The rim of a quadcopter's canopy must close against the body and its deck, so that dust and splashing rain stay out of the electronics (IP64); 1,000 seals are needed a year. From the aircraft's centre, x aft and y sideways, the body's outline runs through (-151, ±51), (-113, ±75), (-75, ±113), (0, ±101), (75, ±113), (113, ±75) and (151, ±51); inward from it come a wall 2 mm wide, a gap, and from 3.6 mm on the deck, flush with the wall, while the canopy's 1.7 mm rim ends 1 mm above them. In the middle of each side from (±113, ±75) to (±75, ±113) the wall is notched for an arm root, whose top, 37 mm wide and flush with the wall, takes the wall's place; a slit of 0.8 mm stays open on each side of it. Six spigots of 6.4 mm pass down from the canopy at (±126, ±59) and (0, ±94) into 10 mm bosses of the body, which end flush with the wall and carry the seal there; round them the deck is cut back to a diameter of 11.4 mm.

The seal has to bridge wall, gap and deck in one piece, since a joint in the ring would be a leak. Rain that enters by the slits beside the arm roots arrives under the foam, where the unbroken bond to the deck keeps it from the electronics. Closed-cell foam takes up no water and needs little force from six screws. It is 1.5 mm thick, so the 1 mm gap squeezes it by a third.

The band starts 0.2 mm inside the outline, so that it does not show, and is 7.6 mm wide. That covers the canopy's rim and the gap, and leaves 4.2 mm on the deck for its adhesive. Round each spigot the deck is cut away, so the band swells there to a radius of 9.2 mm and laps the deck by 3.5 mm. The holes are 6.6 mm, 0.1 mm clear of the spigot all round.

A flat shape of one thickness suits a steel-rule die: one stroke cuts outline, inside and holes.

The model, in OpenSCAD:

```openscad
// Canopy gasket.

$fn = 96;

PLAN = [[151, 51], [113, 75], [75, 113], 101, 51];  // nose corner, both ends of a corner face, waist, tail corner
CANOPY_SCREWS = [for (p = [[-126, 59], [0, 94], [126, 59]], side = [-1, 1]) [p.x, side * p.y]];
BOSS_D = 10;
SPIGOT_D = 6.4;
GASKET_T = 1.5;
GASKET_W = 7.8;
DECK_INSET = 3.6;

function both_sides(half) = concat(
    [for (p = half) [p.x, -p.y]],
    [for (i = [len(half) - 1 : -1 : 0]) half[i]]
);

function hull_corners(row) =
    let (a = row[0], b = row[1], c = row[2], waist = row[3], tail = row[4])
    both_sides([[-a.x, a.y], [-b.x, b.y], [-c.x, c.y], [0, waist], c, b, [a.x, tail]]);

// The hull outline moved inward, its outer corners rounded and its inner ones sharp.
module hull_sketch(row, by = 0) {
    edge = max(3 - by, 0.8);
    offset(r = edge)
        offset(delta = -by - edge)
            polygon(hull_corners(row));
}

module at_screws() {
    for (p = CANOPY_SCREWS)
        translate(p)
            children();
}

module gasket() {
    linear_extrude(GASKET_T)
        difference() {
            hull_sketch(PLAN, 0.2);
            difference() {
                hull_sketch(PLAN, GASKET_W);
                at_screws() circle(BOSS_D / 2 + GASKET_W - DECK_INSET);
            }
            at_screws() circle(SPIGOT_D / 2 + 0.1);
        }
}

gasket();
```
